- Role: closes the deck opening under a mower's alternator, so that a fitter can reach belt and alternator from below.
- Datum: centre of four M6 threads in the deck, at ±79 mm lengthwise and ±78 mm across, open downward.
- Opening: sides at ±64 mm, rear edge at +67 mm. It runs on forward under another cover, whose edge lies at -91 mm.
- Above: the alternator's shaft ends 2 mm over the deck's underside, near +17 mm, and slides 15 mm each way.
- Below: the blade's wings pass 45 mm under the deck. The hatch must come off with the blade in place.
- Wet clippings and grit are thrown against it.
- Needed: 500 a year.

With only 2 mm under the alternator's shaft, nothing may rise into the opening. The hatch is therefore a flat plate against the deck's underside, laser-cut from 2 mm DC01 with no bends. It is painted black all over, since bare DC01 rusts under wet clippings.

It measures 180 × 178 mm. That laps the opening by 23 mm at the rear and 25 mm at each side, and stops 1 mm short of the neighbouring cover, so either can come off alone. The seam between them stays open by that 1 mm.

Four 6.6 mm holes match the deck's threads, each 11 mm from the edges, with corners rounded to the same 11 mm. The bolts are driven from below, and plate and bolt heads use about 9 mm of the 45 mm above the blade's wings. At half a kilogram it is held up with one hand while the first bolt goes in.

The model, in build123d:

```python
"""Service hatch. It comes off with the blade in place: through it the belt is felt, and the alternator is levered back and bolted.
x points rearward and z up. The centre of the four holes, the brief's datum, lies at x = 191; the face at z = 2 goes against the deck."""

from build123d import *

SIDES = (-1, 1)  # left, right
THIN = 2
CLEAR = {3: 3.4, 4: 4.5, 5: 5.5, 6: 6.6, 8: 9, 10: 11}  # clearance holes by thread
HATCH_X, HATCH_BOLT_Y, HATCH_EDGE = ((-118, 89), (112, 270)), 78, 11  # bolts of the belt cover and of the service hatch behind it
CUT = Mode.SUBTRACT


def at(point, axis, x_dir=None):
    """The place of a round part whose z axis points along axis."""
    return Location(Plane(point, x_dir=x_dir, z_dir=axis))


def block(x, y, z, radius=0, along=Axis.Z, mode=Mode.ADD):
    """A box between the pairs x, y and z, with its edges along one axis rounded."""
    with BuildPart() as box:
        with Locations((sum(x) / 2, sum(y) / 2, sum(z) / 2)):
            Box(abs(x[1] - x[0]), abs(y[1] - y[0]), abs(z[1] - z[0]))
        if radius:
            fillet(box.edges().filter_by(along), radius)
    add(box.part, mode=mode)


def rods(points, axis, diameter, length, mode=Mode.ADD):
    """Cylinders that start at points and run along axis."""
    with Locations(*[at(p, axis) for p in points]):
        Cylinder(diameter / 2, length, align=(Align.CENTER, Align.CENTER, Align.MIN), mode=mode)


def holes(points, axis, diameter, depth):
    rods(points, axis, diameter, depth, CUT)


Z = (0, 0, 1)


def hatch_plate(ends):
    block((ends[0] - HATCH_EDGE, ends[1] + HATCH_EDGE), (-HATCH_BOLT_Y - HATCH_EDGE, HATCH_BOLT_Y + HATCH_EDGE), (0, THIN), HATCH_EDGE)
    holes([(x, s * HATCH_BOLT_Y, 0) for x in ends for s in SIDES], Z, CLEAR[6], THIN)


with BuildPart() as part:
    hatch_plate(HATCH_X[1])

result = part.part
```
